Two obstacle sensors look out through windows at each end of a pallet shuttle. They need a common support; one design should serve both ends. 400 a year.

All in mm: y across, z up, x outward from the shuttle's middle.

- Sensors: 56 × 26, 30 deep, 65 g, two M4 threads in the back, 44 apart. Centres at (y -110, z 150) and (105, 120); at the other end mirrored.
- Shell's inner face: x 566.
- Floor tongues: top z 45, y 212 to 268 both sides, out to x 558, with M4 threads at y ±224, x 548.
- Behind, a moving carrier's face is at x 519. Its screw heads reach x 529, at y ±149 to ±187 and up to z 82.
- Springs stand from y 240 outward. Above z 90, keep clear beyond y ±200 for moving lugs and cables.
- Charging leads pass at y ±20, z 79 and 119.
- Dry hall; starts and stops at 0.5 m/s².

The supports are at the sides and the sensors near the middle, so the part spans the shuttle: one upright sheet with a foot folded outward along its lower edge. It is laser cut from 2 mm DC01, folded once and zinc plated. The sensors weigh little, and the fold stiffens the long lower edge.

Depth is tight. The sheet's outer face is at x 533. A 30 mm sensor then ends 3 mm before the shell, and the sheet's back stays 2 mm clear of the carrier's screw heads. The sensors' own M4 screw heads stand 4 mm behind the sheet, to x 527; they sit above the carrier's heads and 8 mm clear of its face.

The foot is 468 mm long and ends 6 mm before the springs. Its two holes meet the tongues' threads. The upright is low at the sides and narrows to 284 mm above z 81, which keeps it out of the way of lugs and cables.

The holes for both sensor positions are cut together with their mirror images, so one part fits either end. A window of 120 × 70 mm lets the charging leads through.

CAD program (CadQuery, mm):

```python
"""Sensor bridge. Stands on the floor's tongues, outside the carrier, with holes for either end. x across, y up, z outward.
z = 0 is the face that carries the sensors, 533 from the shuttle's middle."""

import math
import cadquery as cq

SKIN = 2                                        # sheet thickness; every inside bend radius is one thickness
END_WINDOWS_AT = [(-110, 150), (105, 120)]
PAD_Z = 99
FLOOR_Z, FLOOR_T = 37, 8
FLOOR_TOP = FLOOR_Z + FLOOR_T
TONGUE_X = 558
LASER = (56, 26, 30)
LASER_PITCH = 44
BRIDGE_X, BRIDGE_SCREW = 533, (548, 224)        # the face that carries the end sensors
CLEARANCE = {3: 3.4, 4: 4.5, 5: 5.5, 6: 6.6, 8: 9, 10: 11}


def grid(width, height, x=0, y=0):
    """The corners of a rectangle about (x, y); two points if one side is 0."""
    return sorted({(x + i * width / 2, y + j * height / 2) for i in (-1, 1) for j in (-1, 1)})


def polar(r, angle, x=0, y=0):
    return x + r * math.cos(math.radians(angle)), y + r * math.sin(math.radians(angle))


def both(half):
    """Points and their mirror images, in order round an outline."""
    return [*half, *((-x, y) for x, y in reversed(half))]


SQUARE = 2 * SKIN

wide, narrow = BRIDGE_SCREW[1] + 10, -END_WINDOWS_AT[0][0] + LASER[0] / 2 + 4

plate = (
    cq.Workplane("XY")
    .polyline(both([(wide, FLOOR_TOP + SQUARE), (wide, FLOOR_TOP + 22), (narrow, FLOOR_TOP + 36), (narrow, END_WINDOWS_AT[0][1] + LASER[1] / 2)]))
    .close()
    .extrude(-SKIN)
    .pushPoints(both([p for at in END_WINDOWS_AT for p in grid(LASER_PITCH, 0, *at)]))
    .hole(CLEARANCE[4])
)
window = cq.Workplane("XY").box(120, 70, 4 * SKIN).edges("|Z").fillet(10).translate((0, PAD_Z + 8, 0))

# the bend and the foot, in profile
bend_at = (FLOOR_TOP + SQUARE, SKIN)
foot = (
    cq.Workplane("YZ")
    .moveTo(FLOOR_TOP + SQUARE, -SKIN)
    .threePointArc(polar(2 * SKIN, 225, *bend_at), (FLOOR_TOP, SKIN))
    .lineTo(FLOOR_TOP, TONGUE_X - BRIDGE_X)
    .lineTo(FLOOR_TOP + SKIN, TONGUE_X - BRIDGE_X)
    .lineTo(FLOOR_TOP + SKIN, SKIN)
    .threePointArc(polar(SKIN, 225, *bend_at), (FLOOR_TOP + SQUARE, 0))
    .close()
    .extrude(wide, both=True)
)
screws = (
    cq.Workplane("XZ", origin=(0, FLOOR_TOP, 0))
    .pushPoints(both([(BRIDGE_SCREW[1], BRIDGE_SCREW[0] - BRIDGE_X)]))
    .circle(CLEARANCE[4] / 2)
    .extrude(-SKIN)
)

result = plate.cut(window).union(foot.cut(screws))
```
